- The sliding arm of an antenna scanner. It carries a probe toward the antenna, over 520 mm of stroke.
- Datum: front end.
- Two guide rails, 15 mm wide, lie on one side face, 50 mm apart in height, with M4 screws every 60 mm.
- They run in blocks 61 mm long, fixed to the carriage and 300 mm apart. The front block is at 160 mm with the arm in, and at 680 mm with it out.
- Payload: 98 N, 422 mm ahead of the front end. It may sink the probe by 0.5 mm at most.
- A probe head, a rangefinder, a gear motor, a shaft guard and cable clips also mount on it, some at places set during assembly.
- A ball screw moves the arm. Its nut carrier is held by four M6 screws on the side face away from the rails, centred 697 mm behind the front end.
- 6 a year, indoors.

Sag decides the section. With the arm out, the load is 1,102 mm ahead of the front block. A 50 × 100 mm slotted profile on edge has I ≈ 1.9 × 10⁶ mm⁴, so, with the head taken as equally stiff, the probe sinks 98 × 1,102² × 1,402 / (3 × 70,000 × 1.9 × 10⁶) = 0.42 mm. A 50 × 50 mm one has about a seventh of the stiffness and would sink 3 mm.

The profile's two side grooves are 50 mm apart, just where the rails go. The remaining grooves, and these two ahead of the rails, take the head, the nut carrier, the rangefinder, the motor and the clips on slot nuts, so those can still be shifted at assembly.

With the arm out, the rear block is centred at 980 mm and ends at 1,011 mm. A length of 1,020 mm keeps it fully on its rail with little to spare, and adds no tail behind.

It is sawn from anodised 6063 and needs no other machining.

The model, in CadQuery:

```python
"""Arm beam. z runs back from its front end, and x is up."""

import cadquery as cq

GRID = 50
PROFILE_R = 3
CORE_BORE = 6.8  # core size of M8
CORES = (-GRID / 2, GRID / 2)
GROOVE, LIP, GROOVE_DEPTH = 8, 4.5, 16
CHAMBER_W, CHAMBER_DEPTH = 27, 9
PROFILE_WALL = 2.5
ARM_L = 1020


def profile_section():
    """Grooves round each core bore, four corner voids, and a void between two cores. The die's small radii are left off"""
    core, wing = GRID / 2 - GROOVE_DEPTH, GRID / 2 - CHAMBER_DEPTH
    groove = [(GROOVE / 2, GRID / 2), (GROOVE / 2, GRID / 2 - LIP), (CHAMBER_W / 2, GRID / 2 - LIP), (CHAMBER_W / 2, wing), (core - PROFILE_WALL, core)]
    groove = groove[::-1] + [(-x, y) for x, y in groove]
    void = [(GRID / 2 - core, core - PROFILE_WALL), (GRID / 2 - wing, wing - PROFILE_WALL), (GRID / 2 - wing, GRID / 2 - PROFILE_WALL)]
    void = [(x, -y) for x, y in void[::-1]] + void
    void = void + [(-x, -y) for x, y in void]
    corner = GRID / 2 - PROFILE_WALL - wing
    turns = [(x, turn) for x in CORES for turn in (0, 180)] + [(CORES[0], 90), (CORES[-1], -90)]
    return (
        cq.Sketch()
        .rect(len(CORES) * GRID, GRID)
        .vertices()
        .fillet(PROFILE_R)
        .reset()
        .push([cq.Location((x, 0, 0), (0, 0, turn)) for x, turn in turns])
        .polygon(groove + groove[:1], mode="s")
        .reset()
        .polygon(void + void[:1], mode="s")
        .reset()
        .rarray(CORES[-1] - CORES[0] + 2 * wing + corner, 2 * wing + corner, 2, 2)
        .rect(corner, corner, mode="s")
        .reset()
        .push([(x, 0) for x in CORES])
        .circle(CORE_BORE / 2, mode="s")
        .reset()
    )


result = cq.Workplane("XY").placeSketch(profile_section()).extrude(ARM_L)
```
